A fan must slide out of a running switch as one unit, and this part holds it together. Datum, seen from the front: bay centre, floor, rear face of the piers beside the bay. The bay is 56.6 mm wide up to 30 mm, 41.2 mm above; outside, there is room to 31.5 mm either side. The fan, 40 mm square and 28 mm long with holes on a 32 mm square, blows rearward, its centre 21.8 mm up. At 40.2 mm forward sit a plug for a 10.2 x 6.2 mm hole (8 mm right, 11 mm up), an edge that pushes a flap (15 to 21 mm left, 13 mm up) and a latch on 2 mm rivets (20.5 mm right, 18.8 and 24.8 mm up). The latch's leaf, 12 mm high, passes the rear 27.2 to 28 mm right and swings 2.5 mm inward. From 1.3 mm behind the datum it widens to a thumb pad 18 mm high, whose shoulders hold the carrier in a tug. Handle screws sit 13.2 mm above and below the fan's centre; a tug is 50 N. 16,000 a year.

At 16,000 a year a progressive die pays, and one blank of 1 mm galvanised steel gives floor, side walls, nose and rear plate.

The body is 56 mm wide, with 0.3 mm of play on each side. Its low side walls toe in by 2.2 mm at the front, so a hand finds the bay without looking. The plate is 60 mm wide and stops on the piers. Upside down, the wide body meets the narrow upper part of the bay.

The plate has 57 hexagons, 3.4 mm across flats with 1 mm webs: 570 mm² of opening that no finger passes. The fan's motor, 18 mm across, lies against the middle ones and leaves about 410 mm² for the air, before the fan's struts. Lugs on the nose carry plug and latch and push the flap.

A side notch 12.8 mm high lets the latch through and stops it after its 2.5 mm swing. In a tug the plate bends between the fan's edge and the latch: 50 x 7.6 = 380 N mm over 39.5 mm of height, about 58 MPa.

The model, in CadQuery:

```python
"""Fan carrier.

x = 0 is the bay's centre, y = 0 the switch's front face, with y rearward; the piers' rear face is at REAR.
z = 0 is the underside of the switch's 1 mm floor, so heights are 1 mm more than above that floor; the carrier's own floor starts at SLIDE_Z.
"""

from math import atan2, cos, radians, sin, tan
import cadquery as cq

DEPTH = 265
HEIGHT = 44
TRAY_T = 1
LID_T = 0.8
CARRIER_T = 1
PLAY = 0.2  # between coated sheets
REAR = DEPTH - LID_T  # outside of the rear piers
FACE = REAR + CARRIER_T  # outside of the carrier's rear plate
M4_CLEAR = 4.5
PLATE_W = 60
SLIDE_Z = TRAY_T + PLAY
PLATE_TOP = HEIGHT - 0.3
CARRIER_W, CARRIER_Y, GUIDE_Z, TOE = 56, 224, 8, 2.2
FAN_Z = 22.8
FAN_HOLES = 32
GRILLE_PITCH = 4.4
LATCH_T = 0.8
LATCH_W = 12
LATCH_ROOT = 229
LATCH_SWING = 4
RIVETS = [(20.5, FAN_Z + z) for z in (-3, 3)]
HANDLE_SPAN = 6 * GRILLE_PITCH
PLUG_X = 8
PLUG_Z = 12
PUSH_X = -21


def about(middle, size):
    return middle - size / 2, middle + size / 2


def block(x, y, z):
    """A box between two values on each axis."""
    return (
        cq.Workplane()
        .box(x[1] - x[0], y[1] - y[0], z[1] - z[0])
        .translate((sum(x) / 2, sum(y) / 2, sum(z) / 2))
    )


FAN_SCREWS = [(x, z) for x in about(0, FAN_HOLES) for z in about(FAN_Z, FAN_HOLES)]
HANDLE_SCREWS = [(0, z) for z in about(FAN_Z, HANDLE_SPAN)]  # their heads lie in the fan's outlet, between its struts
GRILLE = [(GRILLE_PITCH * cos(radians(30)) * j, FAN_Z + GRILLE_PITCH * (i + j / 2))
          for i in range(-4, 5) for j in range(-4, 5) if abs(i + j) <= 4 and (j or abs(i) < 3)]
LATCH_TRAVEL = (FACE - LATCH_ROOT) * tan(radians(LATCH_SWING))  # where the latch passes the plate

t, half, flat = CARRIER_T, CARRIER_W / 2, CARRIER_W / 2 - 2 * CARRIER_T
nose, wall = (CARRIER_Y, CARRIER_Y + t), GUIDE_Z - 0.5

# floor with its front and rear flanges
floor = (
    block((-flat, flat), (CARRIER_Y, FACE), (SLIDE_Z, 7))
    .edges("|X and <Z").fillet(1.8 * t)
    .cut(
        block((-flat, flat), (CARRIER_Y + t, FACE - t), (SLIDE_Z + t, 7))
        .edges("|X and <Z").fillet(0.8 * t)
    )
)

# floor with its side walls
sides = (
    block((-half, half), (CARRIER_Y + 10, FACE - 4), (SLIDE_Z, wall))
    .edges("|Y and <Z").fillet(2 * t)
    .cut(
        block((-half + t, half - t), (CARRIER_Y + 10, FACE - 4), (SLIDE_Z + t, wall))
        .edges("|Y and <Z").fillet(t)
    )
)

# the side walls' front ends toe in, and find the bay
toe_z = (SLIDE_Z + 2.5 * t, wall)
toe_angle = atan2(TOE, 6.5)
outer_bend = (half, CARRIER_Y + 8.5)
inner_bend = (half - t, CARRIER_Y + 8.5 + t * tan(toe_angle / 2))
toe = (
    cq.Workplane("XY", origin=(0, 0, toe_z[0]))
    .polyline([
        (half - TOE, CARRIER_Y + 2),
        outer_bend,
        (half, CARRIER_Y + 10),
        (half - t, CARRIER_Y + 10),
        inner_bend,
        (half - TOE - t * cos(toe_angle), CARRIER_Y + 2 + t * sin(toe_angle)),
    ])
    .close()
    .extrude(toe_z[1] - toe_z[0])
    .edges(cq.selectors.NearestToPointSelector((*outer_bend, sum(toe_z) / 2))).fillet(2 * t)
    .edges(cq.selectors.NearestToPointSelector((*inner_bend, sum(toe_z) / 2))).fillet(t)
)

carrier = floor.union(sides).union(toe).union(toe.mirror("YZ"))

# the plate stops on the piers; its notch stops the latch
carrier = (
    carrier
    .union(block(about(0, PLATE_W), (REAR, FACE), (SLIDE_Z + 3 * t, PLATE_TOP)))
    .cut(block((half - LATCH_T - LATCH_TRAVEL, PLATE_W), (REAR, FACE), about(FAN_Z, LATCH_W + 0.8)))
)
openings = (
    cq.Workplane("XZ", origin=(0, FACE, 0))
    .pushPoints(GRILLE).polygon(6, (GRILLE_PITCH - t) / cos(radians(30)))
    .pushPoints(FAN_SCREWS).circle(M4_CLEAR / 2)
    .pushPoints(HANDLE_SCREWS).circle(3.2 / 2)
    .extrude(t)
)
carrier = carrier.cut(openings)

# lugs for the flap, the plug and the latch
carrier = (
    carrier
    .union(block((PUSH_X, PUSH_X + 6), nose, (7, PLUG_Z + 2)))
    .union(block(about(PLUG_X, 18), nose, (7, PLUG_Z + 6)))
    .cut(block(about(PLUG_X, 10.2), nose, about(PLUG_Z, 6.2)))
    .union(block((RIVETS[0][0] - 5, flat), nose, (7, FAN_Z + LATCH_W / 2)))
    .cut(cq.Workplane("XZ", origin=(0, nose[1], 0)).pushPoints(RIVETS).circle(2.1 / 2).extrude(t))
)

result = carrier
```
